A patrol robot's welded frame needs a top longitudinal member on each side, 120 a year. Measure y rearward from the middle axle. The member runs from a 28.6 mm square rear post, whose front face is at y 360.4, to a tube of the same section that slopes down 25° and meets its centre line at y -274.8. M5 screws enter from above with no access below: on the centre line at y 146, 255 and 316, and 6 mm inboard of it at y -180, -95, -40, -16, 16 and 40. The inboard row holds a 4 kg extinguisher pod, 111 mm outboard, on which someone may lean with 150 N. Equipment screws with 9.5 mm heads lie below the member on its centre line at y -262, -150, 130 and 334, and go in from above.

The overhung pod twists this member, so it is a closed tube: 28.575 mm square with a 2.1 mm wall, in S235 that welds to its neighbours. Closed, it is over a hundred times stiffer in twist than the same wall slit open.

It is sawn to length, with the front end mitred at 12.5°, half the 25° bend, so that both tubes meet with equal faces.

A 2.1 mm wall holds fewer than three M5 threads. The screw holes are therefore 7 mm, for rivet nuts, with 8 mm countersinks that let the heads lie flush under the panels. The pod's row is drilled on both sides of the centre line, twelve holes instead of six, so one piece serves left and right. Four 11 mm holes go through both walls and let the 9.5 mm screw heads and their driver pass.

CAD program (CadQuery, mm):

```python
"""Upper rail."""

import math
import cadquery as cq

TUBE, TUBE_WALL, TUBE_R = 28.575, 2.1, 3
RIVET_HOLE, RIVET_HEAD = 7, 8  # M5 rivet nut with a small countersunk head
SIDES = (-1, 1)
FRAME_Y = 389
RAIL_END = FRAME_Y - TUBE
KNEE_Y, SLOPE = -278, 25
COVER_FOOT_Y = 146
BOX_SCREW_Y = (255, 316)
BRACKET_SCREW_IN, BRACKET_SCREW_Y = 6, (-180, -95, -40, -16, 16, 40)  # inboard of the rail's middle, for a long heel against the pod's overhang
TRAY_POST_Y = (130, 334)
DRIVER_WAY = 11
DRIVER_POST_Y = (-262, -150)


def tan(degrees):
    return math.tan(math.radians(degrees))


bore = (
    cq.Workplane("XZ", origin=(0, RAIL_END, 0))
    .rect(TUBE - 2 * TUBE_WALL, TUBE - 2 * TUBE_WALL)
    .extrude(RAIL_END - KNEE_Y)
    .edges("|Y")
    .fillet(TUBE_R - TUBE_WALL)
)

# side view, with the mitre to the nose rail at the knee
rail = (
    cq.Workplane("YZ")
    .polyline([
        (KNEE_Y, TUBE / 2),
        (KNEE_Y + TUBE * tan(SLOPE / 2), -TUBE / 2),
        (RAIL_END, -TUBE / 2),
        (RAIL_END, TUBE / 2),
    ])
    .close()
    .extrude(TUBE / 2, both=True)
    .edges("|Y")
    .fillet(TUBE_R)
    .cut(bore)
)

rivet_places = [(0, y) for y in (COVER_FOOT_Y, *BOX_SCREW_Y)]
rivet_places += [(s * BRACKET_SCREW_IN, y) for y in BRACKET_SCREW_Y for s in SIDES]  # one rail serves both sides

rail = (
    rail.faces(">Z")
    .workplane(origin=(0, 0, 0))
    .pushPoints(rivet_places)
    .cskHole(RIVET_HOLE, RIVET_HEAD, 90, depth=4)
)

# to the screws of the drivers' roof and the computer tray
rail = (
    rail.faces(">Z")
    .workplane(origin=(0, 0, 0))
    .pushPoints([(0, y) for y in DRIVER_POST_Y + TRAY_POST_Y])
    .hole(DRIVER_WAY)
)

result = rail
```
